On the back of a handheld remote, an index finger presses a key that stands higher than the switch it works. The datum is the middle of the key's window, on the inner face of a 1.8 mm wall that runs on 14 mm below it; the window is 14.5 × 5.1 mm. The switch's plunger points at the wall, 5.0 mm below the datum and 1.7 mm inside it, and closes after 0.25 mm. The circuit board's edge is also 1.7 mm inside, between 8.5 and 9.7 mm below. A finger may push with 10 N, and the key must neither fall out nor hold the switch down. Each remote has two, which makes 200,000 a year.

Since the switch sits below the window, the key works as a lever. A leg 7 mm wide runs down from the cap, and a 2.4 mm stud on it meets the plunger. Pushed by the finger, the leg's lower end bears on the wall. From there the finger is 9.7 mm away and the plunger 4.7 mm, so the plunger feels twice the finger's force. A foot at the board's edge keeps the leg from swinging in.

At 10 N, the leg bends most at the stud: 10 × 5.0 = 50 N·mm on a section 7 × 1.15 mm gives 32 MPa, which ABS carries with a small margin.

The cap, 14 × 4.6 mm, leaves 0.25 mm all round and stands about 1.4 mm proud of the wall. It is hollow, to keep its walls near 1.2 mm. A flange 1.5 mm longer at each end holds it in, and takes the gate of the injection mould out of sight.

CAD program (CadQuery, mm):

```python
"""Shoulder key. The origin is 0.25 mm inside the datum on the wall's inner face; x runs along the wall, y down, and z out through the window."""

import cadquery as cq

DRAFT = 1.0
KEY_PLAY = 0.25  # between a key's flange and its shell, so that no key is held down


def rounded(width, height, r):
    return cq.Sketch().rect(width, height).vertices().fillet(r)


R_WALL = 1.8
R_BACK = 71
SHOULDER_KEY = (14, 4.6)
Z_SHOULDER = -4.9
Z_REMOTE_BOARD, REMOTE_BOARD_T, REMOTE_BOARD = -14.6, 1.2, (-65.4, 63.6, -32.1, 67.3)
SHOULDER_SWITCH_Y, SHOULDER_KEY_Y = 65.3, R_BACK - R_WALL - 0.2 - KEY_PLAY
Z_SHOULDER_SWITCH = Z_REMOTE_BOARD + REMOTE_BOARD_T + 3.5

width, height = SHOULDER_KEY
leg = Z_SHOULDER - Z_REMOTE_BOARD

cap = cq.Workplane("XY").placeSketch(rounded(width, height, 1.5)).extrude(R_WALL + 1.6, taper=DRAFT)
flange = cq.Workplane("XY").placeSketch(rounded(width + 3, height, 1.5)).extrude(-1.15)
tail = cq.Workplane("XY", origin=(0, leg / 2, 0)).placeSketch(rounded(7, leg, 0.5)).extrude(-1.15)
hollow = (
    cq.Workplane("XY", origin=(0, 0, -1.15))
    .placeSketch(rounded(width - 2 * 1.2, height - 2 * 1.2, 0.4))
    .extrude(R_WALL + 0.4 + 1.15, taper=DRAFT)
)
rib = (
    cq.Workplane("XY", origin=(0, leg - (REMOTE_BOARD_T + 0.1) / 2, -1))
    .rect(6, REMOTE_BOARD_T - 0.1)
    .extrude(REMOTE_BOARD[3] + 0.05 - SHOULDER_KEY_Y + 1)
)
post = (
    cq.Workplane("XY", origin=(0, Z_SHOULDER - Z_SHOULDER_SWITCH, -1))
    .circle(2.4 / 2)
    .extrude(SHOULDER_SWITCH_Y + 2 - SHOULDER_KEY_Y + 1)
)

result = cap.union(flange).union(tail).cut(hollow).union(rib).union(post)
```
